A strong coil spring returns the folding edge of a snow blade. Its lower seat, a flat disc 114 mm across, must rock between two steel arms as the edge folds. The arms' inner faces are 118 mm apart, and a 16 mm bolt with a plain shank runs across between them. Design the part that carries the disc on that bolt. The spring pushes square on the disc with 1.4 kN at rest and 5.5 kN when folded, and the seat turns about 69 degrees against the arms each time. Grit, salt and ice are everywhere. The yearly need is 300.

For a slow rocking motion under grit a plain steel sleeve is enough. I saw it from 22.225 mm tube with a 3 mm wall, which leaves a 16.2 mm bore: an easy turning fit on the bolt.

It is 117 mm long, so it has 0.5 mm at each arm and can't bind when the welded arms pull in slightly. That length also supports the disc right across. The 5.5 kN is spread along the bolt, which halves the bending that a load at mid-span would give: 5,500 × 118 / 8 = 81 N·m, or about 200 MPa in the 16 mm shank, a third of the yield point of an 8.8 bolt. The bearing pressure is only 5,500 / (16.2 × 117) = 2.9 MPa.

The disc is welded along the top of the tube, so S355 with a 3 mm wall gives the weld something to hold. Paint follows, with the bore masked.

The part in FreeCAD (millimetres):

```python
"""Seat tube."""

import FreeCAD as App
import Part
from FreeCAD import Vector

WALL = 3
TOWER_W = 118
SEAT_TUBE_D = 22.225

d = SEAT_TUBE_D
length = TOWER_W - 1

outer = Part.makeCylinder(d / 2, length)
bore = Part.makeCylinder(d / 2 - WALL, length)

result = outer.cut(bore)
Part.show(result)
```
